This part closes the square aft end of a small survey boat's hull. Heights are measured down from the deck's top, widths across the centreline.
- The opening, inside the plating, is 160 mm wide at 9 mm down and 65 mm wide at 186 mm down. From there a vee runs to the keel at 198 mm.
- Sides and bottom are 2 mm 5052 aluminium and end flush; a 3 mm flange of the same metal lies across the top.
- The joint must be watertight for good.
- It takes a drain fitting: M16 thread, 26 mm flange outside, nut 22 mm across flats inside. The drain should sit as low as it can.
- Load: up to 200 mm of fresh water.
- 24 a year.

A permanent watertight joint to 5052 plating calls for welding, so the transom is the same alloy, laser-cut flat. At 2 mm it matches the plating and heats evenly with it. A 200 mm head is 2 kPa; across the full 160 mm width that bends the sheet to under 10 MPa.

The outline follows the plating's inner faces and the sheet begins where the plating ends. That leaves an open corner along sides and bottom for the weld to fill; the top edge butts under the flange.

The drain hole is 16.5 mm, a loose fit for M16, with its centre 182 mm down. The fitting's 26 mm flange then stays about 2 mm inside the vee, so it can hardly go lower. A little water always stays below the drain's bore and has to be sponged out.

CAD program (OpenSCAD, mm):

```openscad
// Transom.

$fn = 96;

SKIN = 2;  // hull plating
DECK_T = 4;
FLANGE_T = 3;
GASKET_SET = 2;
FLANGE_TOP = -DECK_T - GASKET_SET;
SHEER = FLANGE_TOP - FLANGE_T;
FLARE = 15;
// vee bottom, inside
DEADRISE = 20;
KEEL = -198;
KEEL_R = 6;
TRANSOM_Y = 685;
TRANSOM_HALF = 80;  // half width at the sheer
DRAIN_Z = KEEL + 16;
DRAIN_D = 16;

// Height of the bottom's inner face.
function bottom_z(x) = KEEL + abs(x) * tan(DEADRISE);

// The vee bottom with its rounded keel, wider than the sides.
module vee() {
    reach = 2 * TRANSOM_HALF;
    offset(r = KEEL_R) offset(delta = -KEEL_R)
        polygon([
            [0, KEEL],
            [reach, bottom_z(reach)],
            [reach, SHEER - KEEL],
            [-reach, SHEER - KEEL],
            [-reach, bottom_z(reach)]
        ]);
}

// The space between the two flared sides, up to the sheer.
module sides() {
    keel_half = TRANSOM_HALF - (SHEER - KEEL) * tan(FLARE);
    polygon([
        [-keel_half, KEEL],
        [keel_half, KEEL],
        [TRANSOM_HALF, SHEER],
        [-TRANSOM_HALF, SHEER]
    ]);
}

module transom() {
    translate([0, TRANSOM_Y + SKIN, 0])
        rotate([90, 0, 0])
            linear_extrude(SKIN)
                difference() {
                    intersection() {
                        vee();
                        sides();
                    }
                    translate([0, DRAIN_Z])
                        circle(DRAIN_D / 2 + 0.25);
                }
}

transom();
```
